Turning this rod raises and lowers the head of a coffee brewer by 235 mm. It turns in the head and climbs through a fixed nut.

Heights are below the rod's upper shoulder.

- The head's 2 mm bracket sits between two thrust rings, each 2.5 mm thick with a 13 mm bore and 24 mm outside. With 0.6 mm of play, this stack takes up the first 7.6 mm.
- A collar with a 12.2 mm bore follows, from 7.6 to 31.1 mm. A 4 mm cross pin at its middle fixes it to the rod.
- Lowered, the collar rests on the nut: M12 x 1.75, 20 mm long.
- Two locked M12 nuts, 6 mm each, stop the rod at full height.
- Free length below the shoulder: 325 mm.
- Driven from above by a 13 mm socket.
- Loads: 130 N lifting; 15 N m if forced against a stop, or about 6.3 kN along the rod.
- Must not creep. Dry, indoors.
- 3,000 a year.

Adding up the stack gives the length: 31.1 mm to the nut, 20 through it, 235 of travel and 12 for the stop nuts make 298.1 mm. I choose 306, which leaves 8 mm of thread beyond the stop nuts.

A long thread with a head on one end is a bolt, and is made like one: headed from 23MnB4 bolt steel, thread rolled, cross drilled and zinc plated. It stays dry, so stainless isn't needed.

The head is a 22 mm flange, 3 mm thick, which bears on the upper ring and pulls the brewer's head down. On it stands a 13 mm hexagon, 10 mm high, for the socket. The thread covers the lower 280 mm.

The pin's hole lies 19.35 mm below the flange. There the section is 113 − 48 = 65 mm², so 6.3 kN gives 97 MPa in tension. The lead angle of 2.9° keeps the head where it is set.

The part in CadQuery (millimetres):

```python
"""Height rod."""

import math

import cadquery as cq

T, PLATE = 1, 2  # thickness of the brewer's head floor and of the bracket on it
HEAD_Z = 350
ROD_D = 12
ROD_HEX = 13
ROD_L = 306
ROD_FLANGE, ROD_FLANGE_H, ROD_HEX_H = 22, 3, 10
LEDGE_Z = 345
BRIM_H = 3
BRIDGE_H = 25
RING_H = 2.5
END_PLAY = 0.6
PIN_D = 4
ROD_Z = T + BRIDGE_H + RING_H + END_PLAY
NUT_TOP = LEDGE_Z + BRIM_H - HEAD_Z
COLLAR_H = T + BRIDGE_H - PLATE - RING_H - NUT_TOP
PIN_Z = NUT_TOP + COLLAR_H / 2 - ROD_Z  # below the rod's flange

rod = cq.Workplane("XY").circle(ROD_D / 2).extrude(-ROD_L)  # M12, right-handed
flange = cq.Workplane("XY").circle(ROD_FLANGE / 2).extrude(ROD_FLANGE_H)
hex_head = (
    cq.Workplane("XY", origin=(0, 0, ROD_FLANGE_H))
    .polygon(6, ROD_HEX / math.cos(math.pi / 6))  # takes a 13 mm socket
    .extrude(ROD_HEX_H)
)
pin_hole = (
    cq.Workplane("YZ", origin=(-ROD_D, 0, PIN_Z))
    .circle(PIN_D / 2)
    .extrude(2 * ROD_D)
)

result = rod.union(flange).union(hex_head).cut(pin_hole)
```
